This part holds the servo that rolls a robot's forearm, at the back of the elbow head. Datum: the elbow axis, x along the forearm, y up, z across.

- Head: two 2 mm cheeks, inner faces at z = ±20.5, with 3.4 mm holes at (-27.5, 19.5) and (-27.5, 9.5).
- Servo: case 40.8 x 20, shaft 10.2 from its lower end, on y = 19, z = 0. Lug holes 48.5 x 10; the lugs' front faces at x = -21. It goes in from behind and must shift 0.5 mm any way before it is locked. Stall torque 1.08 N m.
- A pivot post stands outside the cheek on -z, its M3 screw at (-30.5, 2.5). It takes 140 N, 14 mm out from the cheek, which needs backing there.
- End stop: the upper arm's two plates, at z = ±15.5 to ±17.5, arrive at y = 8 between x = -21 and -19. Each has an 8 mm notch in its edge, which then lies round (-30.5, 2.5) and lets the clinch nut of the post's screw by.
- 500 a year, indoors.

One U of 2 mm aluminium 5052-H32, laser-cut and bent, does three jobs: it holds the servo, stiffens the cheek and stops the elbow.

The web carries the servo in a 42 x 21.2 mm window, with 0.6 mm of play all round. The lug holes are tapped M3, as nuts in front of the web would be out of reach.

The two flanges lie 0.1 mm inside the cheeks. They take clinch nuts in 4.2 mm holes, so the screws through the cheeks go in from outside. The flanges run down round the post's screw, 4.8 mm to its rear and underside. There the post's 140 x 0.014 = 2 N m bears on 4 mm of metal in place of 2.

The web's lower edge lies at y = 8 on both sides and lands on the two arm plates together. Between them a tongue 18 to 20 mm wide reaches down to y = 1.5 for the lower lugs. It widens at its root and stays about 2.5 mm clear of each plate there.

The model, in CadQuery:

```python
"""Roll servo mount."""

from math import cos, radians, sin
import cadquery as cq

T, BEND_R = 2, 2  # all plates, and the inside radius of all bends
SETBACK = T + BEND_R
SPACER = 2
CLINCH_HOLE = 4.2
SERVO_L = 40.8
SERVO_NOSE = 10.2
SERVO_MID = SERVO_NOSE - SERVO_L / 2
LUG_TOP = 15
LUG_PITCH = (48.5, 10)
FLOAT_WINDOW = (42, 21.2)
F623 = (3, 10, 4, 11.5, 1)
ARM_OUT = 17.5  # middle to the outside of an upper-arm plate
LEVER = (-30.5, 2.5)
HEAD_IN = ARM_OUT + SPACER + F623[2] - F623[4] - T
LEVER_LOBE = 4.8  # the roll servo mount's flange reaches so far round the post's screw, and doubles the cheek there
ROLL_Y, ROLL_HORN = 19, -6
MOUNT_X, MOUNT_OUT = ROLL_HORN - LUG_TOP, HEAD_IN - 0.1
MOUNT_STOP = 8  # this edge lands flat on both upper-arm plates, 1.5 degrees past the elbow's straight end
MOUNT_SCREWS = [(-27.5, 19.5), (-27.5, 9.5)]


def polar(r, angle, centre=(0, 0)):
    return centre[0] + r * cos(radians(angle)), centre[1] + r * sin(radians(angle))


def outline(*corners, r=1.5):
    """A polygon with round corners, each (x, y) or (x, y, radius)."""
    points = [c[:2] for c in corners]
    sketch = cq.Sketch().polygon([*points, points[0]])
    for c in corners:
        radius = c[2] if len(c) > 2 else r
        if radius:
            corner = cq.selectors.NearestToPointSelector((c[0], c[1], 0))
            sketch = sketch.reset().vertices(corner).fillet(radius)
    return sketch.reset()


def both_sides(*corners):
    """The corners, and their mirror image about the x axis."""
    return [*corners, *[(c[0], -c[1], *c[2:]) for c in reversed(corners)]]


edge, low, high, back = MOUNT_OUT - SETBACK, MOUNT_STOP, 26, MOUNT_X - BEND_R

plate = (
    cq.Workplane("YZ", origin=(MOUNT_X, 0, 0))
    .placeSketch(outline(*both_sides(
        (1.5, 9), (low - 1.5, 10), (low, 13, 1), (low, edge, 0), (high, edge, 0), (high, edge - 1.5, 0.9), (high + 2, edge - 1.5, 0.9),
        (high + 2, edge + 1, 1), (61, edge + 1, 3), (66, edge - 3, 3))))
    .extrude(T)
)

# Window and lug holes for a floating servo; the holes are tapped M3
seat = cq.Workplane("YZ", origin=(MOUNT_X, ROLL_Y - SERVO_MID, 0))
window = seat.rect(*FLOAT_WINDOW).extrude(T).edges("|X").fillet(1)
lug_holes = seat.rarray(*LUG_PITCH, 2, 2).circle(3 / 2).extrude(T)
slots = (
    cq.Workplane("YZ", origin=(MOUNT_X, 0, 0))
    .pushPoints(both_sides((60, 11.5)))
    .slot2D(7, 2.8)
    .extrude(T)
)
plate = plate.cut(window).cut(lug_holes).cut(slots)

bend = (
    cq.Workplane("XZ", origin=(0, high, 0))
    .moveTo(MOUNT_X, edge)
    .lineTo(MOUNT_X + T, edge)
    .threePointArc(polar(SETBACK, 45, (back, edge)), (back, edge + SETBACK))
    .lineTo(back, edge + BEND_R)
    .threePointArc(polar(BEND_R, 45, (back, edge)), (MOUNT_X, edge))
    .close()
    .extrude(high - low)
)

outside = cq.Workplane("XY", origin=(0, 0, MOUNT_OUT))
flange = (
    outside
    .placeSketch(outline(
        (back, high, 0), (-32.5, high), (-32.5, 9, 2), (LEVER[0] - LEVER_LOBE, 6, 2), (LEVER[0] - LEVER_LOBE, LEVER[1] - LEVER_LOBE, 4.5),
        (-29, LEVER[1] - LEVER_LOBE, 3), (back, 1, 2), (back, low, 0)))
    .extrude(-T)
    .cut(outside.pushPoints([*MOUNT_SCREWS, LEVER]).circle(CLINCH_HOLE / 2).extrude(-T))
)

side = bend.union(flange)
result = plate.union(side).union(side.mirror("XY"))
```
